In a toy gearbox the motor lies across the gear shafts. This part takes its motion round the corner and on to the next gear, at 1/10.8 of motor speed in all.

Datum: the fixed pin's axis, 2 mm thick, where the motor's axis crosses it (z = 0).
- Motor pinion: 10 teeth, module 0.5, 5.95 mm over the tips and 3.65 mm at the roots, lying 6.7 to 11.7 mm from the pin's axis. 7,200 rpm, 2.8 mN m stalled.
- Driven gear: 36 teeth, module 0.5, 20 degrees, shift -0.35, from z -1.2 to 1.0, its axis parallel at 11.5 mm.
- That gear turns on a shaft 5.6 mm thick, which also passes beside this part.
- A case boss supports this part at z -4.5. The next part on the pin starts at z 3.4.
- Greased, indoors. 40,000 a year.

The drive has to turn a right angle and slow down 10.8 times. Thirty face teeth against the pinion's 10 give 3, and a 10-tooth pinion on the same part gives the other 3.6.

The face teeth lie between radius 7 and 8.3 mm. The neighbouring shaft leaves 8.7 mm, so the rim runs 0.4 mm clear of it. The motor pinion pushes the gear onto the case boss, so the back is flat. In that position the tooth tips stay 0.27 mm off the pinion's roots. The teeth are eased at both ends, so they bear in the middle.

At stall the small pinion carries 8.4 / 2.5 = 3.4 N, about 10 MPa at the tooth root. Its +0.35 shift thickens the roots and matches the driven gear's -0.35, which keeps the centre distance. It runs on to z 3.3, 0.1 mm from the next part.

Moulded acetal runs well on a steel pin. The bore is 2.15 mm, with a lead-in at each mouth.

CAD program (FreeCAD, mm):

```python
"""Crown gear."""

import FreeCAD as App
import Part
from FreeCAD import Vector
from math import acos, cos, pi, radians, sin, sqrt, tan

GEAR_PLAY = 0.15  # on the diameter of gear bores, which set the meshes
END_PLAY = 0.1  # between neighbours on the pin: 0.2 in all
LEAD_IN = 0.3  # chamfer on the bore's mouths and the tooth ends that slide into mesh
PIN_D = 2
MODULE, PRESSURE_ANGLE, TOOTH_THINNING, ROOT_ROUND = 0.5, 20, 0.05, 0.12
CROWN = 30
CROWN_PINION = 10
IDLER = 36
IDLER_PINION = 18
COMPOUND = 28
COMPOUND_PINION = 12
OUTPUT = 34
TOOTH_FORMS = {CROWN_PINION: (0.35, 0.95, 1.35), IDLER: (-0.35, 1.15, 1.25), IDLER_PINION: (0.1, 1, 1.35),
               COMPOUND: (-0.1, 1.15, 1.25), COMPOUND_PINION: (0.35, 0.95, 1.35), OUTPUT: (-0.35, 1.15, 1.25)}
CROWN_BACK, CROWN_FACE, CROWN_TIPS, CROWN_SHOULDER, CROWN_SHOULDER_D = -4.5, -3.3, -2.1, -1.6, 6.4
CROWN_TOOTH = [(7, 0.25, 0.7), (7.7, 0.3, 1.3), (8.3, 0.15, 1.4)]  # radius, width at the tip, width at the root; eased at both ends, it bears in the middle
COMPOUND_Z = 3.4


def polar(radius, angle):
    return Vector(radius * cos(angle), radius * sin(angle), 0)


def gear_face(teeth, form):
    """Involute teeth with their profile shift; one tooth points along +x."""
    pitch, angle = MODULE * teeth / 2, radians(PRESSURE_ANGLE)
    shift, addendum, dedendum = form
    base, root, tip = pitch * cos(angle), pitch + MODULE * (shift - dedendum), pitch + MODULE * (shift + addendum)

    def half_tooth(radius):
        roll = acos(min(1, base / radius))
        return (pi / 2 + 2 * shift * tan(angle) - TOOTH_THINNING / MODULE) / teeth + tan(angle) - angle - tan(roll) + roll

    foot = root + ROOT_ROUND
    start = base if base > foot + ROOT_ROUND / 2 else foot
    flank = [start, (start + tip) / 2, tip]
    edges = []
    for middle in (2 * pi * k / teeth for k in range(teeth)):
        for side in (-1, 1):
            edges.append(Part.Arc(*[polar(r, middle + side * half_tooth(r)) for r in flank]).toShape())
            if start > foot:
                edges.append(Part.makeLine(*[polar(r, middle + side * half_tooth(start)) for r in (foot, start)]))
        edges.append(Part.makeLine(*[polar(tip, middle + side * half_tooth(tip)) for side in (-1, 1)]))
        edges.append(Part.Arc(polar(foot, middle + half_tooth(start)), polar(root, middle + pi / teeth),
                              polar(foot, middle + 2 * pi / teeth - half_tooth(start))).toShape())
    return Part.Face(Part.Wire(Part.sortEdges(edges)[0]))


def tooth_lead_in(teeth, form, end):
    """The ring that chamfers the teeth at z = end, where they slide into mesh."""
    tip = MODULE * (teeth / 2 + form[0] + form[1])
    bottom = Vector(0, 0, end - 2 * LEAD_IN)
    ring = Part.makeCylinder(tip + LEAD_IN, 2 * LEAD_IN, bottom)
    return ring.cut(Part.makeCone(tip + LEAD_IN, tip - LEAD_IN, 2 * LEAD_IN, bottom))


def gear_bore(z, end, spindle):
    """A running bore with a lead-in at each mouth."""
    radius = (spindle + GEAR_PLAY) / 2
    bore = Part.makeCylinder(radius, end - z - 2 * LEAD_IN, Vector(0, 0, z + LEAD_IN))
    return bore.multiFuse([
        Part.makeCone(radius + LEAD_IN, radius, LEAD_IN, Vector(0, 0, z)),
        Part.makeCone(radius, radius + LEAD_IN, LEAD_IN, Vector(0, 0, end - LEAD_IN)),
    ])


outside, end = CROWN_TOOTH[-1][0], COMPOUND_Z - END_PLAY

sections = []
for radius, tip, root in CROWN_TOOTH:
    x = sqrt(radius**2 - (root / 2) ** 2) - 0.01
    sections.append(Part.makePolygon([
        Vector(x, -root / 2, CROWN_FACE), Vector(x, root / 2, CROWN_FACE),
        Vector(x, tip / 2, CROWN_TIPS), Vector(x, -tip / 2, CROWN_TIPS),
        Vector(x, -root / 2, CROWN_FACE),
    ]))
tooth = Part.makeLoft(sections, True, True)
crown_teeth = [tooth.rotated(Vector(0, 0, 0), Vector(0, 0, 1), 360 * k / CROWN) for k in range(CROWN)]

crown = Part.makeCylinder(outside, CROWN_FACE - CROWN_BACK, Vector(0, 0, CROWN_BACK))
shoulder = Part.makeCylinder(CROWN_SHOULDER_D / 2, CROWN_SHOULDER - CROWN_FACE, Vector(0, 0, CROWN_FACE))

pinion = gear_face(CROWN_PINION, TOOTH_FORMS[CROWN_PINION]).extrude(Vector(0, 0, end - CROWN_SHOULDER))
pinion.translate(Vector(0, 0, CROWN_SHOULDER))
pinion = pinion.cut(tooth_lead_in(CROWN_PINION, TOOTH_FORMS[CROWN_PINION], end))

crown = crown.multiFuse([shoulder, pinion] + crown_teeth).removeSplitter()
crown = crown.cut(gear_bore(CROWN_BACK, end, PIN_D)).removeSplitter()

result = crown
Part.show(result)
```
